- Holds the right-hand eyepiece of a binocular microscope.
- Screws into a flat lid, 4 thick, threaded M25 x 0.75 right through. The lid's top is the datum, z = 0.
- A glass prism lies 1 below the lid, so nothing may pass its underside.
- Eyepiece: standard, 23.13 outside, reaching 22 into the tube, with a collar of 27 diameter that rests on the tube's top. The collar must sit at z = 28 to match the other eye.
- The image is 16 across; leave the light well clear of the walls.
- Someone may lean on the eyepiece: 20 N sideways at z = 63.
- Stray light inside must be kept down.
- One per instrument, 2,000 a year.

Every feature is round and shares the eyepiece's axis, so the tube is turned from 6061-T6 aluminium, bored and threaded, then anodised black to cut reflections.

The bore is the standard 23.2 mm, which leaves 0.07 mm of play: the eyepiece slips in by hand without rocking noticeably. The bore stops 3 mm above the lid, while the eyepiece ends at 6 mm, so it always hangs by its collar at the required height of 28 mm. Below that, a 20 mm opening clears the 16 mm image.

The threaded foot is 3.8 mm long, 0.2 mm short of the lid's underside, so it cannot reach the prism. A 1.2 mm relief at 23.8 mm lets the 28 mm shoulder pull up flat. This is the weakest section, and 20 N at 63 mm gives it only about 2 MPa. The top ends in a rim 31 mm across.

The part in CadQuery (millimetres):

```python
"""Eyetube."""

import cadquery as cq

LID_T = 4
TUBE_IN = LID_T - 0.2
EYETUBE_H = 28
EYEPIECE_D = 23.2
TUBE_FOOT = [(25, -1.2), (23.8, 0)]
start = -TUBE_IN
edge = 0.3


def cylinder(d, bottom, top):
    return cq.Workplane("XY", origin=(0, 0, bottom)).circle(d / 2).extrude(top - bottom)


(foot_d, foot_top), (neck_d, neck_top) = TUBE_FOOT
rim_bottom = EYETUBE_H - 2.5

foot = cylinder(foot_d, start, foot_top).edges("<Z").chamfer(edge)
neck = cylinder(neck_d, foot_top, neck_top)
barrel = cylinder(28, neck_top, rim_bottom).edges("<Z").chamfer(edge)
rim = cylinder(31, rim_bottom, EYETUBE_H).faces("|Z").edges().chamfer(edge)
outside = foot.union(neck).union(barrel).union(rim)

bore = cylinder(20, start, 3).union(cylinder(EYEPIECE_D, 3, EYETUBE_H))

result = outside.cut(bore)
```
